Part: the lug that ties a scissor lift's arm to the lift's base. Two lugs form a fork round the end of each of two arms, so a machine has four, and a year needs 240.

Take the pin's axis as datum.

- The pin is 40 mm in diameter and passes through both lugs.
- The base is a channel on edge. Its flat web stands 160 mm behind the axis and reaches from 57 mm below it to 63 mm above.
- The arm turns through about 50° on the pin, on the side away from the web.
- With 2,000 kg on the deck, the two forks together carry about 13 kN straight down. The rams work between the arms and put no sideways pull on this pin.

Both lugs of a fork must line up once they are on the base.

13 kN over four lugs is 3.3 kN each, acting 160 mm from the channel. I cut the lug from 20 mm S355 plate and let it stand 109 mm high at the web, from the channel's lower edge to 52 mm above the pin. The bending stress there is 3,300 x 160 / 39,600 = 13 N/mm². Strength alone would allow a thinner plate.

Round the pin the lug ends in an eye of 45 mm radius, which leaves 25 mm of steel round the 40 mm hole. The outline tapers from the tall root to the eye.

Laser cutting gives the outline. The hole cannot be finished then, because welding pulls the two lugs of a fork out of line. It is line-bored through both once they are on the base.

The model, in FreeCAD:

```python
"""Base lug."""

import FreeCAD as App
import Part
from FreeCAD import Vector

PACKER = (120, 40, 4)
LIFT_CHANNEL = (120, 53, 8)  # with parallel flanges
BASE_Y = 1100
BASE_Z = PACKER[1]
WHEEL_D = 98
LOW_PIN_Z = BASE_Z + LIFT_CHANNEL[2] + WHEEL_D / 2
PIN_Y = -940
PIN_D = 40
LIFT_LUG_T = 20
LUG_R = 45


reach, below = BASE_Y + PIN_Y, LOW_PIN_Z - BASE_Z

outline = Part.makePolygon([
    Vector(0, LUG_R, 0),
    Vector(-70, 52, 0),
    Vector(-reach, 52, 0),
    Vector(-reach, -below, 0),
    Vector(-70, -below, 0),
    Vector(0, -LUG_R, 0),
])
eye = Part.Arc(Vector(0, -LUG_R, 0), Vector(LUG_R, 0, 0), Vector(0, LUG_R, 0)).toShape()
plate = Part.Face(Part.Wire(outline.Edges + [eye])).extrude(Vector(0, 0, LIFT_LUG_T))

result = plate.cut(Part.makeCylinder(PIN_D / 2, LIFT_LUG_T))
Part.show(result)
```
